A cable box on a robot's wrist turns ±125 degrees in a thin ball bearing, 80 × 100 × 10 mm, and this piece holds the bearing's outer ring in line with the wrist's bend axis. It stands on an 8 mm thick plate with a 105 mm hole; behind that plate the wrist has a 104 H7 pilot bore, 5 mm deep, and eight M4 threads on a 120 mm circle, with a 4.5 mm hole through the plate over each. The box's underside sweeps past 12 mm above the plate, cables pass through the middle, and the loads are only the weight and drag of the box and its conduit. Make 200 a year.

Concentricity is the whole task, so seat and spigot are turned on one piece of C45. The spigot is 103.98 mm across and 12 mm long. It passes the plate's loose hole and enters the pilot by 4 mm, which leaves 1 mm to the floor, so the flange seats first.

The flange is 132 mm across and 10 mm high, exactly the bearing's width. That leaves 2 mm under the swinging box, so nothing may stand proud: the eight M4 heads sit in counterbores 5.5 mm deep.

The seat is bored 0.02 mm under the bearing's 100 mm and grips it. At its foot the bore narrows to 94 mm. That 3 mm shoulder carries the outer ring only and leaves the inner ring free to turn. The holes are drilled on the mill, and the ring is coated with its seats masked.

The model, in FreeCAD:

```python
"""Bearing ring."""

import math
import FreeCAD as App
import Part
from FreeCAD import Vector

CLEARANCE = {3: 3.4, 4: 4.5, 5: 5.5, 6: 6.6, 8: 9, 10: 11, 12: 13.5, 16: 17.5}  # ISO 273
COUNTERBORE = {4: 8, 5: 10, 6: 11, 8: 15, 10: 18, 12: 20, 16: 26}


def polar(r, angle):
    return r * math.cos(math.radians(angle)), r * math.sin(math.radians(angle))


def circle_of(d, count, start=0.0):
    return [polar(d / 2, start + 360 * k / count) for k in range(count)]


FIT = 0.04  # play of turned fits, off the shaft
PRESS = 0.02  # interference of a ball bearing's tight ring
OVAL, OVAL_Y = (66, 40, 92), (-102, -110)  # radii, distance between them
OVAL_PILOT = (104, 5)  # centres the cable box's bearing on the wrist's bend axis: bore, depth

BEARING_6816 = (80, 100, 10)
RING = (2 * OVAL[0], BEARING_6816[2])
RING_SPIGOT = (OVAL_PILOT[0] - FIT / 2, 94, OVAL_Y[0] - OVAL_Y[1] + OVAL_PILOT[1] - 1)  # through the oval plate into the pilot: outside, bore, length
RING_SCREWS = circle_of(120, 8)
SCREW_M, SCREW_GRIP = 4, 12.5  # grip: from the face with the threads to the heads


def broken(profile):
    """A profile whose corners (radius, z, c) are chamfered by c."""
    points = []
    for k, (r, z, *c) in enumerate(profile):
        corner = Vector(r, 0, z)
        if c:
            for other in (profile[k - 1], profile[(k + 1) % len(profile)]):
                way = (Vector(other[0], 0, other[1]) - corner).normalize()
                points.append(corner + way * c[0])
        else:
            points.append(corner)
    return points


def ring_profile():
    (d, high), (spigot, bore, length), seat = RING, RING_SPIGOT, (BEARING_6816[1] - PRESS) / 2
    return broken([(spigot / 2, -length, 0.5), (spigot / 2, 0), (d / 2, 0), (d / 2, high, 1), (seat, high, 0.5), (seat, 0), (bore / 2, 0), (bore / 2, -length, 0.5)])


points = ring_profile()
profile = Part.Face(Part.makePolygon(points + points[:1]))
ring = profile.revolve(Vector(0, 0, 0), Vector(0, 0, 1), 360)

heads = SCREW_GRIP - (OVAL_Y[0] - OVAL_Y[1])  # level of the screw heads' seats
down = Vector(0, 0, -1)
sinks = [Part.makeCylinder(COUNTERBORE[SCREW_M] / 2, RING[1] - heads, Vector(x, y, RING[1]), down) for x, y in RING_SCREWS]
holes = [Part.makeCylinder(CLEARANCE[SCREW_M] / 2, SCREW_GRIP + 0.5, Vector(x, y, heads), down) for x, y in RING_SCREWS]

result = ring.cut(sinks).cut(holes)
Part.show(result)
```
